Each of two lift actuators pushes a boom upwards through a 16 mm pin, and this part holds the pin's outer end; 240 a year are needed. Take the pin's centre as datum. The actuator's eye is 28 mm wide and centred on it, and must turn freely as the boom moves through 64°. On the boom's side a fixed pad, 15 mm from the eye's middle, holds the pin's other end. Above is a cross plate, its underside 24 mm up, 58 mm long along the boom and reaching 27 mm outwards from the eye's middle. The pin's head sits 30 mm out. The actuator's tube is 46 mm wide and, drawn in, ends 29 mm from the pin's centre. The actuator is rated at 12 kN, shared equally by the two supports. Rain reaches the joint.

With the boom level, the load goes straight up into the cross plate. As the boom moves, the actuator leans up to 31° from square to it, and half of its force bends the lug at the cross plate: 6,000 × sin 31° × 24 / (12 × 50² / 6) = 15 MPa. A short plate hanging from the cross plate is enough. Half of 12 kN on a 16 mm pin in 12 mm of S355 is 6,000 / (16 × 12) = 31 MPa.

At 12 mm thick, the lug starts 1 mm clear of the eye and ends flush with the cross plate. It is 50 mm wide, which leaves 4 mm of plate on each side for the weld, and 44 mm high, with 20 mm below the pin's centre and corners of 18 mm radius. The outline is laser-cut. The hole is finished to 16.2 mm only after welding, in line with the pad's, since the weld pulls the lug; the 0.2 mm lets the pin go in by hand. Against the rain the lug is painted with the boom, its hole masked, and the pin goes in with only its shank greased: its thread, which thread lock holds in the pad, is kept free of grease.

The part in CadQuery (millimetres):

```python
"""Lift lug. The origin is on the pin's axis in the middle of the lug's thickness, 21 mm outwards of the eye's middle; y runs along the boom, z up."""

import cadquery as cq

LUG_T = 12
PIN_HOLE = 16.2
BOOM = 100
BOOM_Z = 144
BOOM_TOP = BOOM_Z + BOOM / 2
LIFT_LUG_W = 50
LIFT_HEAD = (504, 170)

half, top = LIFT_LUG_W / 2, BOOM_TOP - LIFT_HEAD[1]

result = (
    cq.Workplane("YZ")
    .polyline([(-half, top), (-half, -20), (half, -20), (half, top)])
    .close()
    .moveTo(0, 0)
    .circle(PIN_HOLE / 2)
    .extrude(LUG_T / 2, both=True)
    .edges("|X and <Z")
    .fillet(18)
)
```
